Rotating top of a drone's outrunner motor. It joins magnets, shaft and propeller. Heights are from the top of the upper bearing's inner ring, which carries it.
- Bearing inner ring: 15.8 outside.
- Shaft: 12.03 diameter, pressed in from above; its head, 16 x 1.4, has its underside at 6.
- Magnet ring: steel, 67 bore, 70 outside, top at 4.5, 127 g. It must not slip at 4.2 N m, hot or cold.
- Coils below reach up to 2, between radii 18.5 and 29.2.
- Propeller hub: seats at 7.5, four M3 on a 22 circle, screws reaching 4 below the seat.
- 137 N of thrust upward; up to 6,000 rpm.
- Cooling air enters from above. Air from -10 to 40 °C, the motor some 45 K warmer; rain.
- 160 a year.

At 6,000 rpm everything must run true, so bore, magnet seat and hub seat are turned together, in 7075-T6 for light weight and strong M3 threads.

The magnet ring is shrunk on a lip 3.5 long and 67.08 in diameter, 0.08 over the ring's bore. Aluminium inside steel grips harder as it warms. Cooling by 40 K takes off only about 0.03 (11 millionths x 67 x 40), so it holds in frost too.

The web is 3 thick with its underside at 3, which leaves 1 over the coils. A 32 mm boss in the middle gives the hub's screws their thread. Its foot narrows to 15.8, so it bears on the inner ring alone.

The 12 mm bore takes the pressed shaft, and a 16.2 recess takes its head, which holds the bell down against the thrust. Six curved vents, 9 wide, open right above the coils.

The model, in CadQuery:

```python
"""Motor bell. The top of the bearing's inner ring, from which the brief counts heights, is z = STATOR_TOP = 34.5 here."""

import math
import cadquery as cq

CORNERS = [(-1, -1), (-1, 1), (1, 1), (1, -1)]  # signs of x and y for the hub's four screws
STACK = 22
STATOR_Z = 12.5
STATOR_TOP = STATOR_Z + STACK
BEARING_BORE = 12
BEARING_LAND = 15.8
BELL_D = 70
RING_TOP = STATOR_TOP + 4.5
BELL_TOP = STATOR_TOP + 6
RING_BORE = 67
BELL_BOSS_D, BELL_BOSS_Z, BELL_UNDER = 32, STATOR_TOP + 1, STATOR_TOP + 3
BELL_LIP_BORE, RING_PRESS = 63, 0.08  # the magnet ring is shrunk on a lip that reaches down to the boss
SEAT_D, SEAT_Z = 34, STATOR_TOP + 7.5
VENTS, VENT_R, VENT_W, VENT_ARC = 6, 25, 9, 26
SHAFT_HEAD_D = 16
HUB_CIRCLE = 22  # 4 x M3
HUB_SCREWS = [(x * HUB_CIRCLE / 2 / math.sqrt(2), y * HUB_CIRCLE / 2 / math.sqrt(2)) for x, y in CORNERS]


def turned(profile):
    """A round body from (radius, place along the axis) corners."""
    return cq.Workplane("XZ").polyline(profile).close().revolve(360, (0, 0, 0), (0, 1, 0))


def polar(radius, angle):
    return radius * math.cos(math.radians(angle)), radius * math.sin(math.radians(angle))


BELL_LIP_R = (RING_BORE + RING_PRESS) / 2
BELL_BELOW = [(BEARING_LAND / 2, STATOR_TOP), (BEARING_LAND / 2, BELL_BOSS_Z), (BELL_LIP_R - 0.3, BELL_BOSS_Z), (BELL_LIP_R, BELL_BOSS_Z + 0.3), (BELL_LIP_R, RING_TOP), (BELL_D / 2, RING_TOP)]
BELL_ABOVE = [(BELL_D / 2, BELL_TOP - 0.8), (BELL_D / 2 - 0.8, BELL_TOP), (SEAT_D / 2 + 2, BELL_TOP), (SEAT_D / 2, SEAT_Z)]
BELL_BORE = [(SHAFT_HEAD_D / 2 + 0.1, SEAT_Z), (SHAFT_HEAD_D / 2 + 0.1, BELL_TOP), (BEARING_BORE / 2 + 0.3, BELL_TOP), (BEARING_BORE / 2, BELL_TOP - 0.5), (BEARING_BORE / 2, STATOR_TOP)]

bell = turned([*BELL_BELOW, *BELL_ABOVE, *BELL_BORE])

# room for the coils
coil_room = (
    cq.Workplane("XY", origin=(0, 0, BELL_BOSS_Z))
    .circle(BELL_LIP_BORE / 2)
    .circle(BELL_BOSS_D / 2)
    .extrude(BELL_UNDER - BELL_BOSS_Z)
)
bell = bell.cut(coil_room)

vent_in, vent_out = VENT_R - VENT_W / 2, VENT_R + VENT_W / 2
vent = (
    cq.Workplane("XY")
    .moveTo(*polar(vent_in, -VENT_ARC / 2))
    .threePointArc((vent_in, 0), polar(vent_in, VENT_ARC / 2))
    .tangentArcPoint(polar(vent_out, VENT_ARC / 2), relative=False)
    .threePointArc((vent_out, 0), polar(vent_out, -VENT_ARC / 2))
    .tangentArcPoint(polar(vent_in, -VENT_ARC / 2), relative=False)
    .close()
    .extrude(SEAT_Z)
)
for k in range(VENTS):
    bell = bell.cut(vent.rotate((0, 0, 0), (0, 0, 1), 360 / VENTS * k))

screws = cq.Workplane("XY").pushPoints(HUB_SCREWS).circle(3 / 2).extrude(SEAT_Z)
bell = bell.cut(screws)

result = bell
```
